A twin noodle cutter has two pairs of rollers, one behind the other, each fed from above. Design the cover between the two feed slots.

The datum is the first pair's nip; positions are backward and up.

- The second nip is at (32.6, 4.9). Both entries must stay open for a sheet guided by hand.
- Rollers under the cover: 15.8 mm across, with axes at (7.4, 1.1) and (25.2, 3.8).
- The side plates are 150 mm apart and 1.2 mm thick. Each has two 2.5 mm holes for the cover, at (4.6, 10.3) and (21.8, 14.0).
- The plates' top edges are about 20 mm up; stay below them.
- No load but the sheet and a resting hand.
- It touches dough and is brushed clean.
- Quantity: 100,000 a year.

One bend is enough here. The first leg rises from the front slot like a chute, so a sheet laid on it slides down into the first pair. The second leg runs almost level over the rollers to the rear slot.

The front edge is 2.4 mm behind the first nip and the rear edge 3.0 mm before the second, which leaves both entries open. The rollers clear the sheet metal by 1.0 and 1.8 mm.

With no real load, 0.5 mm stainless 430 will do. A progressive die blanks and folds it with a 1 mm inside radius, and polishing gives dough a smooth face without plating.

Each end has one tab on each leg. Two holes 17.6 mm apart fix both position and angle, so no third tab is needed. The tabs are 2.4 mm wide and fit the round holes by their corners.

The part in FreeCAD (millimetres):

```python
"""Middle guard.

X runs backward, Y up and Z along the rollers, from midway between the side plates.
The first pair's nip is at X 49.9, Y 101.6, not at the origin.
"""

import FreeCAD as App
import Part
from FreeCAD import Vector
from math import atan2, cos, degrees, radians, sin, sqrt


def polar(start, length, angle):
    return start[0] + length * cos(radians(angle)), start[1] + length * sin(radians(angle))


WIDTH = 150
SIDE = WIDTH / 2
TAB_HOLE = 2.5
TAB_FIT = -0.05
TAB_L = 1.5
TAB_LEAD = 0.6
MIDDLE_GUARD = dict(line=[(52.5, 110.5), (61.3, 116.5), (79.5, 115)], t=0.5, r=1, tabs=[(0, 2.5), (1, 10.5)])


def directions(line):
    """The angle of each leg."""
    return [degrees(atan2(b[1] - a[1], b[0] - a[0])) for a, b in zip(line, line[1:])]


def nearest_edge(shape, point):
    """The edge whose middle is nearest to a point at Z 0."""
    target = Vector(point[0], point[1], 0)
    return min(shape.Edges, key=lambda edge: edge.CenterOfMass.distanceToPoint(target))


def folded_strip(line, t, r, **_):
    """A strip with one fold, bent downwards, with r inside the bend."""
    first, second = directions(line)
    middle = (first + second) / 2
    miter = t / 2 / cos(radians((first - second) / 2))
    outer = polar(line[1], miter, middle + 90)
    inner = polar(line[1], miter, middle - 90)
    points = [
        polar(line[0], t / 2, first + 90),
        outer,
        polar(line[2], t / 2, second + 90),
        polar(line[2], t / 2, second - 90),
        inner,
        polar(line[0], t / 2, first - 90),
    ]
    profile = Part.makePolygon([Vector(x, y, -SIDE) for x, y in points + points[:1]])
    body = Part.Face(profile).extrude(Vector(0, 0, WIDTH))
    body = body.makeFillet(r + t, [nearest_edge(body, outer)])
    return body.makeFillet(r, [nearest_edge(body, inner)])


def tab_places(line, tabs, **_):
    """Centre and direction of each end tab."""
    ways = directions(line)
    return [
        App.Placement(Vector(*polar(line[leg], along, ways[leg]), 0), App.Rotation(Vector(0, 0, 1), ways[leg]))
        for leg, along in tabs
    ]


def tab_width(t, hole=TAB_HOLE, fit=TAB_FIT, **_):
    """A tab's diagonal is its hole's diameter plus the fit."""
    return sqrt((hole + fit) ** 2 - t ** 2)


strip = MIDDLE_GUARD

width, thickness, length = tab_width(**strip), strip["t"], WIDTH + 2 * TAB_L
tab = Part.makeBox(width, thickness, length, Vector(-width / 2, -thickness / 2, -length / 2))
tab = tab.makeChamfer(TAB_LEAD, [edge for edge in tab.Edges if abs(edge.CenterOfMass.y) < 1e-6])

piece = folded_strip(**strip)
for place in tab_places(**strip):
    placed = tab.copy()
    placed.Placement = place
    piece = piece.fuse(placed)

result = piece.removeSplitter()
Part.show(result)
```
